To find a robot axis' zero, a fitter sets a dial gauge on a small threaded sleeve and lets the axis creep by. Inside the sleeve a sprung feeler sinks into a V notch on the other side of the joint. Design that feeler.

Zero is the sleeve's shoulder, plus is outward. The sleeve guides you in a 4.1 mm bore from −12 to +5 mm. Above that is an 8 mm room up to the rim at +20, where the gauge's tip comes in; the feeler must end below the rim. A coil spring, 5.5 mm inside and 6.5 outside, stands on the floor at +5 and is 9 mm long when fitted.

The notched band passes at −23.5 mm. At rest stay 2 mm off it. The notch is a 90° V, 1.8 mm deep at its root. Only finger force acts. Dust and damp. Three per robot, 900 a year.

The feeler is a straight 4 mm pin, 39.5 mm long, with 0.1 mm of play in its guide. It stays untouched for years in dust and damp, so it is stainless 304, turned from bar.

Its tip rests at −21.5 mm, 2 mm off the band. A 3 mm long cone narrows it to a 0.6 mm flat. The cone is steeper than the 90° notch, so only the flat's edge meets the flanks, 1.5 mm down, and the gauge shows one clear lowest point. A needle point would wear and shift the zero.

The spring has to push the pin outward, and something has to stop it. Two grooves, 3.2 mm at the floor and 0.65 wide, take bought retaining clips. The upper one, at +14, holds the spring at its 9 mm. The lower one, just under −12, meets the sleeve's end. With clips the pin needs no head and can be put in from above.

The spring has to yield to the gauge, and an ordinary dial gauge presses with 1.5 N at most. The 0.5 mm wire that fills the brief's 5.5 and 6.5 mm is too stiff: with 4 coils and 13 mm free length it gives 0.63 N/mm, 2.5 N at rest and 4.7 N in the notch, 3.5 mm further in, and the feeler would never reach the band. So the spring's designer is asked for 0.3 mm wire, with the same outside diameter, coils and lengths: 0.3 N at rest and 0.6 N in the notch. That spring is 5.9 mm inside, and still bears on the 7 mm clip and on the floor round the guide.

The outer end is chamfered and lies 2 mm below the rim.

CAD program (FreeCAD, mm):

```python
"""Main feeler."""

import FreeCAD as App
import Part
from FreeCAD import Vector

LEAD = 0.8  # lead-in chamfers
GAUGE = (14, 20)
GAUGE_ROOM = (8, 15)
FEELER_D = 4
MAIN_REACH = 23.5
FEELER_GAP = 2
FEELER_TIP = 0.3
FEELER_SPRING = dict(wire=0.3, outer=6.5, active_coils=4, free_length=13, fitted_length=9)  # yields to a dial gauge: 0.6 N in the notch
STUD = (10, 12)


def band(inner, outer, z0, z1):
    base = Vector(0, 0, z0)
    return Part.makeCylinder(outer / 2, z1 - z0, base).cut(Part.makeCylinder(inner / 2, z1 - z0, base))


SPRING_SEAT, FEELER_CLIP = GAUGE[1] - GAUGE_ROOM[1], (3.2, 7, 0.6)  # DIN 6799: the lower clip is the feeler's stop, the upper one its spring's seat
CLIP_GROOVES = [(z, z + FEELER_CLIP[2] + 0.05) for z in (-STUD[1] - FEELER_CLIP[2] - 0.05, SPRING_SEAT + FEELER_SPRING["fitted_length"])]


def feeler(reach):
    r, tip, top = FEELER_D / 2, FEELER_GAP - reach, GAUGE[1] - 2
    point = Part.makeCone(FEELER_TIP, r, 3, Vector(0, 0, tip))
    shaft = Part.makeCylinder(r, top - LEAD - (tip + 3), Vector(0, 0, tip + 3))
    lead = Part.makeCone(r, r - LEAD, LEAD, Vector(0, 0, top - LEAD))
    pin = point.multiFuse([shaft, lead]).removeSplitter()
    for groove in CLIP_GROOVES:
        pin = pin.cut(band(FEELER_CLIP[0], FEELER_D + 1, *groove))
    return pin


result = feeler(MAIN_REACH)
Part.show(result)
```
